- Job: closes the inner end of a small vacuum ball valve, holds one ball seat and carries the whole valve on a pipe port.
- Datum: ball centre, distances along the pipe axis toward the port.
- Valve body: mouth face at 10.5 mm, 19.5 mm across, tapped M16 x 1, 6.8 mm deep. The ball is 14 mm, in a 15 mm chamber.
- Seat: PTFE ring 12.06 mm across; its back must sit at 7.2 mm, within 0.02 mm, and its front is at 5.2 mm.
- Port: Rp1/4, face at 16.5 mm; the male end enters 7 mm.
- Sealing: both threads are screwed in with anaerobic sealant.
- Air passage: 7 mm clear.
- Load: 1 bar inward, and 100 N sideways on a handle whose tip is 65 mm beyond the ball and 25 mm off the pipe axis.
- Must be tightened with a spanner. Indoor air and resin vapour.
- 40,000 a year.

Seat depth is the critical size, so the cap stops metal to metal: a 19.5 mm flange lands on the body's mouth, and the 12 mm seat recess is cut to a floor 3.3 mm from that face, toward the ball. The seat is 0.06 mm tight in it.

It is turned from C360 bar, which cuts cleanly and allows both threads, the bore and the recess to be turned. A 14 mm hexagon is milled between flange and pipe thread. The M16 thread runs out into a 1 mm wide relief, so the flange can close fully. The taper thread has a relief too, 11.2 mm across.

That second relief is the thinnest neck. The handle load acts 80 mm away: 8,000 N mm ÷ 117 mm³ = 68 MPa, and torsion adds little. This is well below the yield of C360 rod. The 7 mm bore leaves a 2.1 mm wall there.

The model, in CadQuery:

```python
"""End cap. Origin at the ball's centre; the port lies toward -x."""

import math

import cadquery as cq

PIPE_D = 13.16
PIPE_TAPER = 1 / 16
PIPE_GAUGE, PIPE_IN = 5, 7  # gauge length and engagement: a turn and a half past hand-tight, give or take half a turn to line up
RELIEF_W = 1  # floor of the relief that the M16 thread runs out into
BORE = 7
CROSS_REACH = 21.5
VALVE_X = 38
MOUTH_X = -10.5
MOUTH_D = 19.5
CAP_THREAD = 16
CHAMBER_X = 5
SEAT_D = 12
SEAT_BACK = 7.2
FLANGE_X, CAP_HEX_X, CAP_AF, RELIEF_D = -12, -14.3, 14, 11.2
CAP_END = CROSS_REACH - PIPE_IN - VALVE_X


def pipe_stud(tip, taper=PIPE_TAPER):
    """Outline of a male R1/4 end (G1/4 without taper), from its tip to its thread relief."""
    flank = [(PIPE_D + (at - PIPE_GAUGE) * taper, tip + at) for at in (1, PIPE_IN)]
    return [(flank[0][0] - 2, tip), *flank, (RELIEF_D, tip + PIPE_IN + 1.1)]


SEAT_RECESS = [(SEAT_D + 0.3, CHAMBER_X), (SEAT_D, CHAMBER_X + 0.3), (SEAT_D, SEAT_BACK)]
END_CAP = [*pipe_stud(CAP_END), (RELIEF_D, CAP_HEX_X), (CAP_AF, CAP_HEX_X), (CAP_AF + 1.6, CAP_HEX_X + 0.5),
           (CAP_AF + 1.6, FLANGE_X), (MOUTH_D - 0.8, FLANGE_X), (MOUTH_D, FLANGE_X + 0.4), (MOUTH_D, MOUTH_X - 0.2)]
CAP_SPIGOT = [(MOUTH_D - 0.4, MOUTH_X), (CAP_THREAD - 1.4, MOUTH_X), (CAP_THREAD - 1.4, MOUTH_X + RELIEF_W),
              (CAP_THREAD, MOUTH_X + 1.8), (CAP_THREAD, -CHAMBER_X - 0.7), (CAP_THREAD - 1.4, -CHAMBER_X)]


def turned(outline):
    """Revolves an outline of (diameter, x) points, closed to its axis, about X."""
    ends = [(outline[-1][1], 0), (outline[0][1], 0)]
    return (
        cq.Workplane("XY")
        .polyline([(at, d / 2) for d, at in outline] + ends)
        .close()
        .revolve(360, (0, 0, 0), (1, 0, 0))
    )


hex_cut = (
    cq.Workplane("YZ", origin=(CAP_HEX_X, 0, 0))
    .circle(MOUTH_D / 2)
    .polygon(6, CAP_AF / math.cos(math.pi / 6))
    .extrude(FLANGE_X - CAP_HEX_X)
)
bore = turned([(BORE, CAP_END), (BORE, -SEAT_BACK), *[(d, -x) for d, x in SEAT_RECESS[::-1]]])

result = turned(END_CAP + CAP_SPIGOT).cut(hex_cut).cut(bore)
```
